An indoor robot's frame carries 1 kg of M2.5-screwed kit on a flat top at z 82.5, and everything else below (mm from the floor under its centre, x forward, y left). Four gearmotors rise inward at 50° from axles at x ±64.5, z 32.5, outer faces at y ±47.5, each with a 4 mm pip 11.25 from the axle and two M3 screws 17.5 apart at 20; 9 mm wheel hubs reach in to y ±49, tyres to ±52.5, and at y ±64.3 the floor pushes each wheel 3.7 N up and 2.1 N sideways. Also mounted, 300 times a year: 9.9 mm sensor cans facing forward at (71.2,±12), z 71.7; a 12.2x23 servo at (52,-5.5), ears 28 apart; a 53x37x18.6 battery at (7,8.5), top at z 77, under eight 1.1 mm leads, strap screws at (1,30) and (1,-13), z 57; board screws at (-36.5,±23.5) and (-67.5,0), z 74.

So many mounts under one plate, at 300 a year, suit a single PLA print without tooling. It is printed with the deck on the bed, so the legs follow the gearmotors at 50° and need no support.

The battery's top leaves 5.5 mm for the deck. A recess 2 mm deep takes the leads. The legs are 3 mm thick and end 2 mm short of the tyres, so the screw heads get seats 1 mm deep. An 11 mm hole passes each hub.

Each leg has a window that leaves two strips of 6.75 mm. Bending at its top is 2.1 x 70.5 + 3.7 x 15.3 = 205 N mm, or 8 MPa across the layers, which is modest. Three flats in the pip's hole grip the gearmotor until its screws are in.

The sensor cans sit in 10.3 mm seats behind a lip. Posts, end stops and bosses for battery and board grow from the deck, with pilot holes for small tapping screws.

The model, in CadQuery:

```python
"""Frame."""

import math
import cadquery as cq

WHEEL_D = 65
WHEELBASE = 129
AXLE_Z = WHEEL_D / 2
DECK_L, DECK_W, DECK_T = 146, 101, 5.5
DECK_SIDE, DECK_NOSE, NOSE_R = 87, 50, 5
DECK_TOP = AXLE_Z + 50
DECK_UNDER = DECK_TOP - DECK_T
DECK_HOLE_D = 2.8  # for M2.5 with a nut, or M3 that forms its thread
HOLES_FOURFOLD = [(68, 23), (45, 25.5)]
HOLES_PAIRED = [(-56, 16.5), (-23, 16.5)]
HOLES_SINGLE = [(-8.5, -11.5), (10.5, -11.5), (-8.5, 28.5), (10.5, 28.5), (-16, 29), (28, 27.5), (14, -19), (-27.5, -26)]
CORNER_ANGLE = math.degrees(math.atan2(DECK_NOSE - DECK_W, DECK_L - DECK_SIDE))
SLOTS = [(53.5, 35.5, 21.5, 3, CORNER_ANGLE), (36, 14.5, 7.5, 3, CORNER_ANGLE), (26, 44.5, 6, 2.4, 0), (0, 40, 8.5, 3, 90)]
TAIL_SLOT_X, TAIL_SLOT = -41.5, (17.5, 3)
SERVO_AT, SERVO_HOLES = (52, -5.5), 28
SERVO_WINDOW = (12.7, 23.4)
SWITCH_WINDOW_AT, SWITCH_WINDOW = (-30, 34), (17, 10.5)  # stays open for leads: the rear left motor lies right under it
CABLE_WAY_AT, CABLE_WAY, CABLE_WAY_DEPTH, CABLE_WAY_R = (7, 7.5), (62, 12), 2, 1.5  # recess for the leads, over the battery
CROSS_WAY_X, CROSS_WAY = 20, (4, 78)  # brings the front motors' leads into it
LEG_ANGLE, LEG_W, LEG_T = 50, 25, 3
RAIL_DEPTH, ROOT_R = 4.5, 2
LEG_WINDOW_W, LEG_WINDOW_FROM, LEG_WINDOW_TOP, LEG_WINDOW_R = 11.5, 25.5, DECK_TOP - 12, 2
RIB_FROM, RIB_ANGLE, RIB_T = 27.5, 18, 2.4
HUB_HOLE_D, PIP_HOLE_D, PIP_GRIP = 11, 4.6, 0.1  # three flats grip the gearbox's pip until its screws are in
M3_CLEAR = 3.4
M3_SEAT_D = 6.3
M3_SEAT_DEPTH = 1
LEG_INSIDE = DECK_W / 2 - LEG_T
EYE_PITCH, EYE_D, EYE_Z, EYE_LIP = 24, 9, 71.7, 1.8
EYE_HOLDER_W, EYE_HOLDER_T, EYE_HOLDER_BOTTOM, EYE_HOLDER_R = 38, 6, 65.6, 5
EYE_SEAT_D = 10.3  # room for a dab of peelable hot melt round the transducer
TAB_X, TAB_T, TAB_W, TAB_BOTTOM, TAB_R, TAB_LIP = 41, 4.5, 13.5, 58.3, 2.5, 2.4
TAB_ROOT = 5  # height over which the tab widens into the deck
MOUNT_X = 20
MOUNT_PITCH = 17.5
PIP_D = 4
MODULE = 0.5
SLOW_TEETH = (15, 30)
GEAR_CENTRES = MODULE * sum(SLOW_TEETH) / 2
LEAD_IN = 0.3
PACK_AT, PACK_L, PACK_W, PACK_T, PACK_PLAY = (7, 8.5), 53, 37, 18.6, 0.2  # a screw in the hole at its front left corner may stand out by 5
PACK_STOP_Y, PACK_STOP = -2.5, (3, 7, 10)
PACK_STRAP_X = 1
PACK_STRAP_W = 10
PACK_POST_T, PACK_POST_R = 5.6, 1.5
PAD_T = 2
PAD_SQUEEZE = 0.6
SMALL_SCREW_L = 6.5
SMALL_PILOT_D = 1.75
PACK_POST_H = PACK_T + PAD_T - PAD_SQUEEZE
PACK_POST_PITCH = PACK_W + 2 * PACK_PLAY + PACK_POST_T
BOARD_L = 46
BOARD_STANDOFF = 3
BOARD_X = (BOARD_L - DECK_L) / 2
BOARD_EAR_X = 13.5
BOARD_EAR_Y = 23.5
BOARD_SCREWS, BOARD_BOSS_D = [(BOARD_EAR_X, BOARD_EAR_Y), (BOARD_EAR_X, -BOARD_EAR_Y), (-17.5, 0)], 5.6


def sin(degrees):
    return math.sin(math.radians(degrees))


def cos(degrees):
    return math.cos(math.radians(degrees))


def tan(degrees):
    return math.tan(math.radians(degrees))


def on_leg(s, n):
    """x and z of a point of a front leg."""
    return WHEELBASE / 2 - s * cos(LEG_ANGLE) + n * sin(LEG_ANGLE), AXLE_Z + s * sin(LEG_ANGLE) + n * cos(LEG_ANGLE)


def leg_s(z, n):
    """How far up the leg the line n reaches the height z."""
    return (z - AXLE_Z - n * cos(LEG_ANGLE)) / sin(LEG_ANGLE)


def pair(x, pitch):
    return [(x, pitch / 2), (x, -pitch / 2)]


outside = cq.Workplane("XZ", origin=(0, DECK_W / 2, 0))
under = cq.Workplane("XY", origin=(0, 0, DECK_UNDER))


def side_plate():
    """The rail and two windowed legs of one side, with the gearmotors' holes."""
    edge, rail_z, half = LEG_W / 2, DECK_UNDER - RAIL_DEPTH, LEG_WINDOW_W / 2
    arch = on_leg(leg_s(rail_z, -edge), -edge)
    window = (
        outside.polyline([
            on_leg(LEG_WINDOW_FROM, -half), on_leg(LEG_WINDOW_FROM, half),
            on_leg(leg_s(LEG_WINDOW_TOP, half), half), on_leg(leg_s(LEG_WINDOW_TOP, -half), -half),
        ])
        .close()
        .extrude(LEG_T)
        .edges("|Y")
        .fillet(LEG_WINDOW_R)
    )
    pip_at = outside.center(*on_leg(GEAR_CENTRES, 0))
    flat = PIP_D / 2 - PIP_GRIP
    pip_flats = (
        pip_at.polyline([(0, -2 * flat), (flat * tan(60), flat), (-flat * tan(60), flat)])
        .close()
        .extrude(LEG_T)
    )
    pip_hole = pip_at.circle(PIP_HOLE_D / 2).extrude(LEG_T).intersect(pip_flats)
    round_holes = (
        outside.pushPoints([on_leg(0, 0)])
        .circle(HUB_HOLE_D / 2)
        .pushPoints([on_leg(s, n) for s, n in pair(MOUNT_X, MOUNT_PITCH)])
        .circle(M3_CLEAR / 2)
        .extrude(LEG_T)
    )
    return (
        outside.moveTo(*on_leg(0, edge))
        .lineTo(DECK_SIDE / 2, DECK_UNDER)
        .lineTo(0, DECK_UNDER)
        .lineTo(0, rail_z)
        .lineTo(*arch)
        .lineTo(*on_leg(0, -edge))
        .threePointArc(on_leg(-edge, 0), on_leg(0, edge))
        .close()
        .extrude(LEG_T)
        .edges(cq.selectors.NearestToPointSelector((arch[0], DECK_W / 2 - LEG_T / 2, arch[1])))
        .fillet(ROOT_R)
        .cut(window)
        .cut(round_holes)
        .cut(pip_hole)
        .mirror("YZ", union=True)
    )


def side_frame():
    """The left side: rail, legs, ribs and the blend into the deck."""
    rib_x, rib_z = on_leg(RIB_FROM, LEG_W / 2)
    rib_plane = cq.Plane(
        origin=(rib_x, LEG_INSIDE, rib_z),
        xDir=(-cos(LEG_ANGLE), 0, sin(LEG_ANGLE)),
        normal=(sin(LEG_ANGLE), 0, cos(LEG_ANGLE)),
    )
    rib_l = leg_s(DECK_UNDER, LEG_W / 2 - RIB_T) - RIB_FROM
    ribs = (
        cq.Workplane(rib_plane)
        .polyline([(0, 0), (rib_l, 0), (rib_l, rib_l * tan(RIB_ANGLE))])
        .close()
        .extrude(-RIB_T)
        .mirror("YZ", union=True)
    )
    blend = (
        cq.Workplane("YZ", origin=(0, LEG_INSIDE - ROOT_R, DECK_UNDER - ROOT_R))
        .moveTo(ROOT_R, 0)
        .lineTo(ROOT_R, ROOT_R)
        .lineTo(0, ROOT_R)
        .threePointArc((ROOT_R * cos(45), ROOT_R * sin(45)), (ROOT_R, 0))
        .close()
        .extrude(DECK_SIDE / 2 - RIB_T / 2, both=True)
    )
    # Seats of the motor screws, and a lead-in for the pip
    seats = (
        outside.pushPoints([on_leg(MOUNT_X, way * (MOUNT_PITCH + M3_SEAT_D) / 2) for way in (1, -1)])
        .slot2D(2 * M3_SEAT_D, M3_SEAT_D, 90 - LEG_ANGLE)
        .extrude(M3_SEAT_DEPTH)
        .mirror("YZ", union=True)
    )
    side = side_plate().union(ribs).union(blend).cut(seats)
    pip_x, pip_z = on_leg(GEAR_CENTRES, 0)
    for sx in (1, -1):
        lead_in = cq.Solid.makeCone(
            PIP_D / 2 + LEAD_IN / 2, PIP_D / 2 - LEAD_IN / 2, LEAD_IN,
            cq.Vector(sx * pip_x, LEG_INSIDE, pip_z), cq.Vector(0, 1, 0),
        )
        side = side.cut(cq.Workplane(obj=lead_in))
    return side


def deck_openings():
    """The holes, slots and windows of the deck."""
    openings = under.pushPoints(HOLES_FOURFOLD).circle(DECK_HOLE_D / 2).extrude(DECK_T)
    for x, y, length, width, angle in SLOTS:
        openings = openings.union(under.center(x, y).slot2D(length, width, angle).extrude(DECK_T))
    openings = (
        openings.mirror("YZ", union=True)
        .union(under.pushPoints(HOLES_PAIRED).circle(DECK_HOLE_D / 2).extrude(DECK_T))
        .mirror("XZ", union=True)
    )
    servo = under.center(*SERVO_AT)
    return (
        openings.union(under.pushPoints(HOLES_SINGLE).circle(DECK_HOLE_D / 2).extrude(DECK_T))
        .union(under.center(TAIL_SLOT_X, 0).slot2D(*TAIL_SLOT, 90).extrude(DECK_T))
        .union(servo.rect(*SERVO_WINDOW).extrude(DECK_T))
        .union(servo.pushPoints(pair(0, SERVO_HOLES)).circle(DECK_HOLE_D / 2).extrude(DECK_T))
        .union(under.center(*SWITCH_WINDOW_AT).rect(*SWITCH_WINDOW).extrude(DECK_T))
    )


board_bosses = [(BOARD_X + x, -y) for x, y in BOARD_SCREWS]
pack_posts = [(x, PACK_AT[1] + y) for x, y in pair(PACK_STRAP_X, PACK_POST_PITCH)]

# Deck
quarter = [(DECK_L / 2, DECK_NOSE / 2), (DECK_SIDE / 2, DECK_W / 2)]
half = quarter + [(-x, y) for x, y in reversed(quarter)]
frame = (
    under.polyline(half + [(-x, -y) for x, y in half])
    .close()
    .extrude(DECK_T)
    .edges("|Z")
    .edges("<X or >X")
    .fillet(NOSE_R)
)

# Sides
side = side_frame()
frame = frame.union(side).union(side.rotate((0, 0, 0), (0, 0, 1), 180))

# Sensor holder
holder = (
    cq.Workplane("YZ", origin=(DECK_L / 2, 0, EYE_HOLDER_BOTTOM))
    .rect(EYE_HOLDER_W, DECK_UNDER - EYE_HOLDER_BOTTOM, centered=(True, False))
    .extrude(-EYE_HOLDER_T)
    .edges("|X and <Z")
    .fillet(EYE_HOLDER_R)
    .faces("<X")
    .workplane(origin=(0, 0, EYE_Z))
    .rarray(EYE_PITCH, 1, 2, 1)
    .cboreHole(EYE_D, EYE_SEAT_D, EYE_HOLDER_T - EYE_LIP)
)
seat_r = EYE_SEAT_D / 2
for _, y in pair(0, EYE_PITCH):
    lead_in = cq.Solid.makeCone(
        seat_r + 0.1, seat_r, LEAD_IN,
        cq.Vector(DECK_L / 2 - EYE_HOLDER_T, y, EYE_Z), cq.Vector(1, 0, 0),
    )
    holder = holder.cut(cq.Workplane(obj=lead_in))
frame = frame.union(holder)

# Tab with a lip
back = TAB_X - TAB_T
tab = (
    cq.Workplane("XZ")
    .polyline([
        (TAB_X, TAB_BOTTOM), (TAB_X, DECK_UNDER - TAB_ROOT),
        (TAB_X + TAB_ROOT / 2, DECK_UNDER), (back - TAB_ROOT / 4, DECK_UNDER),
        (back, DECK_UNDER - TAB_ROOT), (back, TAB_BOTTOM + 1.5 * TAB_LIP),
        (back - TAB_LIP, TAB_BOTTOM + TAB_LIP / 2), (back - TAB_LIP, TAB_BOTTOM),
    ])
    .close()
    .extrude(TAB_W / 2, both=True)
    .edges("|X and <Z")
    .fillet(TAB_R)
)
frame = frame.union(tab)

# Cable ways, which pass the tab
cross_way = under.center(CROSS_WAY_X, 0).rect(*CROSS_WAY).extrude(CABLE_WAY_DEPTH).edges("|Z").fillet(CABLE_WAY_R)
tab_root = (
    under.center(PACK_AT[0] + PACK_L / 2 + PACK_PLAY, 0)
    .rect(2 * TAB_T, TAB_W, centered=(False, True))
    .extrude(CABLE_WAY_DEPTH)
)
cable_ways = (
    under.center(*CABLE_WAY_AT)
    .rect(*CABLE_WAY)
    .extrude(CABLE_WAY_DEPTH)
    .edges("|Z")
    .fillet(CABLE_WAY_R)
    .union(cross_way)
    .cut(tab_root)
)
frame = frame.cut(cable_ways)

# End stops and side posts for the battery
stops = (
    under.pushPoints([(PACK_AT[0] + way * (PACK_L / 2 + PACK_PLAY + PACK_STOP[0] / 2), PACK_STOP_Y) for way in (1, -1)])
    .rect(PACK_STOP[0], PACK_STOP[1])
    .extrude(-PACK_STOP[2])
)
posts = (
    under.pushPoints(pack_posts)
    .rect(PACK_STRAP_W, PACK_POST_T)
    .extrude(-PACK_POST_H)
    .edges("|Z")
    .fillet(PACK_POST_R)
)
frame = frame.union(stops).union(posts)

# Bosses for the board, and the pilot holes
frame = frame.union(under.pushPoints(board_bosses).circle(BOARD_BOSS_D / 2).extrude(-BOARD_STANDOFF))
for points, height in [(board_bosses, BOARD_STANDOFF), (pack_posts, PACK_POST_H)]:
    pilots = (
        cq.Workplane("XY", origin=(0, 0, DECK_UNDER - height))
        .pushPoints(points)
        .circle(SMALL_PILOT_D / 2)
        .extrude(SMALL_SCREW_L)
    )
    frame = frame.cut(pilots)

result = frame.cut(deck_openings())
```
